In a robot's neck this part holds the servo that nods the head, on top of a turning shaft's flange, 42 mm in diameter with a 16 mm cable bore, which gives it two M4 threads 15 mm ahead of and behind the centre and 6 mm left of it; the flange's right half belongs to another bracket. The nodding axis runs left to right, 42 mm above the flange; the servo's body is 40 x 20 mm and stands upright with its middle 10 mm above that axis, it has four M3 holes at 48 x 10 mm, and the left faces of its ears must lie 16 mm left of the centre. The servo gives up to 3.5 N m, the head's frame sweeps past 49 mm from the axis, the neck is 82 mm wide inside, and 200 are needed a year.

The servo needs an upright face 16 mm left of the centre and a foot on half a flange. That is a plain angle: 2.5 mm 5052-H32, laser cut, with one bend. It is 40 mm wide and 83 mm high.

The servo's body passes through a window of 40.6 x 20.6 mm, and its ears lie against the inner face. Four 3.2 mm holes stand round the window. The top edge ends 41 mm above the nodding axis, inside the head frame's sweep, with its corners rounded.

The foot stops 0.5 mm short of the centre line, so the other bracket can lie beside it. It is cut away round the cable bore and has two 4.5 mm holes for the flange's screws.

The torque acts in the plane of the sheet, where the upright is stiff. The servo's screws pass it on as two sideways forces 48 mm apart, 3,500 / 48 = 73 N each. The strips beside the window are 9.7 mm wide and 40.6 mm long, and share the upper force. Even with no help from the bar above them, each bends with 36.5 x 40.6 = 1,482 N mm, or 38 MPa.

The foot is loaded most. Its screws stand 30 mm apart and 11.25 mm from the middle of the sheet, so the torque pulls one side up with 3,500 / 30 = 117 N and bends the foot there with 117 x 11.25 = 1,316 N mm. Across the screw's hole 10.2 mm of width is left, which gives 124 MPa at most. 5052-H32 yields at 160 MPa or more, so the foot holds.

The part in OpenSCAD (millimetres):

```openscad
// Servo cheek.

$fn = 96;

BRACKET = 2.5;
THICK_PLATE = 6;
CLEAR_4 = 4.5;
SHAFT_BORE = 16;
CHEEK_Z = 1318;
FLANGE_SCREWS = [for (x = [-15, 15]) [x, -6]];
CHEEK_FOOT = 0.5;
SERVO_SEAT = 17.5;
SERVO_EAR = 2.5;
SERVO_PITCH = [48, 10];
SERVO_MIDDLE = 10;
TILT_Z = 1360;
SERVO_CHEEK_Y = -18.5;
CHEEK_WIDE = 40;
BRACKET_Y = SERVO_SEAT - SERVO_EAR - BRACKET - SERVO_CHEEK_Y;
CHEEK_ROUND = 12;
eps = 0.01;


// The corners of a rectangle about x, y.
function grid(across, along, x = 0, y = 0) =
    [for (u = [-across / 2, across / 2], v = [-along / 2, along / 2]) [x + u, y + v]];

function arc(centre, r, from, to, steps = 24) =
    [for (i = [0 : steps]) let (a = from + (to - from) * i / steps) centre + r * [cos(a), sin(a)]];


module bore(d, z0, z1, at = [[0, 0]]) {
    for (p = at)
        translate([p[0], p[1], z0]) cylinder(d = d, h = z1 - z0);
}

module pad(x0, x1, y0, y1, radius) {
    translate([x0, y0])
        offset(r = radius)
            translate([radius, radius])
                square([x1 - x0 - 2 * radius, y1 - y0 - 2 * radius]);
}

// The section of a bent sheet, with an inside radius of one thickness.
module bent(y, high, thick) {
    centre = [y + 2 * thick, 2 * thick];
    polygon(concat(
        [[-CHEEK_FOOT, 0]],
        arc(centre, 2 * thick, 270, 180),
        [[y, high], [y + thick, high]],
        arc(centre, thick, 180, 270),
        [[-CHEEK_FOOT, thick]]
    ));
}

// The cheek seen from the front, with its top corners rounded.
module front(high) {
    hull() {
        translate([-CHEEK_WIDE / 2, 0]) square([CHEEK_WIDE, eps]);
        for (side = [-1, 1])
            translate([side * (CHEEK_WIDE / 2 - CHEEK_ROUND), high - CHEEK_ROUND])
                circle(CHEEK_ROUND);
    }
}

module servo_window(hole) {
    depth = SERVO_SEAT + THICK_PLATE;
    translate([0, 0, -depth])
        linear_extrude(depth)
            pad(SERVO_MIDDLE - 20.3, SERVO_MIDDLE + 20.3, -10.3, 10.3, 1);
    bore(hole, -depth, 0, grid(SERVO_PITCH[0], SERVO_PITCH[1], SERVO_MIDDLE));
}

// Half of the tilt yoke: an angle whose foot is screwed to the shaft's flange.
module cheek(y, high, thick) {
    difference() {
        intersection() {
            rotate([90, 0, 90])
                linear_extrude(CHEEK_WIDE, center = true)
                    bent(y, high, thick);
            rotate([90, 0, 0])
                linear_extrude(-y + 1)
                    front(high);
        }
        bore(SHAFT_BORE, -eps, thick + eps);
        bore(CLEAR_4, -eps, thick + eps, FLANGE_SCREWS);
    }
}


difference() {
    cheek(SERVO_CHEEK_Y, TILT_Z - CHEEK_Z + 41, BRACKET);
    translate([0, -BRACKET_Y, TILT_Z - CHEEK_Z])
        rotate([90, 0, 0])
            rotate(90)
                servo_window(3.2);
}
```
